Inside a robot's elbow, a motor pinion drives a long rod that turns the tool flange. Your part is the gear on the end of that rod; we need 200 a year.

The pinion has 19 teeth, module 1.5, and runs at 49.5 mm centre distance. Measured from the end of the rod, its teeth lie from 12 to 22 mm. The rod is ground, 12.7 mm in diameter, and already has a 4 mm cross hole 6 mm from its end. At 25 mm a bronze thrust washer, 24 mm across, must find a flat face to run on. A housing wall stands at 10 mm, with a 28 mm pocket round the rod that reaches 1 mm beyond its end.

The motor can put 14 N m on the rod at peak, at up to 2,000 rpm, both ways, in splash oil. The gear has to come off again for service. Teeth can't be ground here.

The centre distance asks for 47 teeth, 73.5 mm over the tips. They are 10 mm wide and stand exactly opposite the pinion's, which keeps them 2 mm off the housing wall.

The cross hole lies behind that wall, so a 24 mm hub reaches back 12 mm, 10 of them in the pocket, with 2 mm of room round it. On the other side the hub goes on for 3 mm and gives the thrust washer its face.

A 4 mm pin through hub and rod carries the torque and also holds the gear endways, with no keyway in the rod. At 14 N m each shear plane takes 14 / 0.0127 = 1,100 N, or 88 MPa. The bore of 12.72 mm slides on, so driving out the pin frees the gear.

It is turned from 16MnCr5, reamed for the pin, hobbed and case-hardened, and its bore is ground last. The teeth are cut 0.03 mm thin.

The part in CadQuery (millimetres):

```python
"""Axis 6 gear."""

import math
import cadquery as cq

FINE = 0.03
GEAR_6 = dict(module=1.5, teeth=47, shift=0, start=12, end=22, thinning=FINE)
ROD_D = 12.7
PIN_FROM_END = 6
PIN_D = 4
HUB_D = 24
LENGTH = 25
EDGE = 0.3


def polar(r, angle):
    return r * math.cos(math.radians(angle)), r * math.sin(math.radians(angle))


def flank(module, teeth, shift, backlash):
    """(radius, half the tooth's angle) at the foot, middle and tip of an involute flank."""
    pressure, pitch_r = math.radians(20), module * teeth / 2
    base, root, top = pitch_r * math.cos(pressure), pitch_r - module * (1.25 - shift), pitch_r + module * (1 + shift)
    half = (math.pi * module / 2 + 2 * shift * module * math.tan(pressure) - backlash) / (2 * pitch_r) + math.tan(pressure) - pressure
    radii = [root + (top - root) * share for share in (0, 0.38, 1)]
    return [(r, math.degrees(half - math.tan(math.acos(base / r)) + math.acos(base / r))) for r in radii]


def toothed_disc(module, teeth, shift, start, end, thinning):
    """The toothed rim as a full disc; a tooth lies on +X."""
    side = flank(module, teeth, shift, thinning)
    step = 360 / teeth
    disc = cq.Workplane("XY", origin=(0, 0, start))
    for k in range(teeth):
        up = [polar(r, k * step - a) for r, a in side]
        down = [polar(r, k * step + a) for r, a in side[::-1]]
        disc = disc.lineTo(*up[0]) if k else disc.moveTo(*up[0])
        disc = disc.threePointArc(up[1], up[2]).lineTo(*down[0]).threePointArc(down[1], down[2])
    return disc.close().extrude(end - start)


hub = cq.Workplane("XY").circle(HUB_D / 2).extrude(LENGTH)
bore = cq.Workplane("XY").circle((ROD_D + 0.02) / 2).extrude(LENGTH)
cross_pin = cq.Workplane("YZ", origin=(0, 0, PIN_FROM_END)).circle(PIN_D / 2).extrude(HUB_D / 2 + 1, both=True)

result = (
    toothed_disc(**GEAR_6)
    .union(hub)
    .cut(bore)
    .faces("<Z or >Z")
    .edges()
    .chamfer(EDGE)
    .cut(cross_pin)
)
```
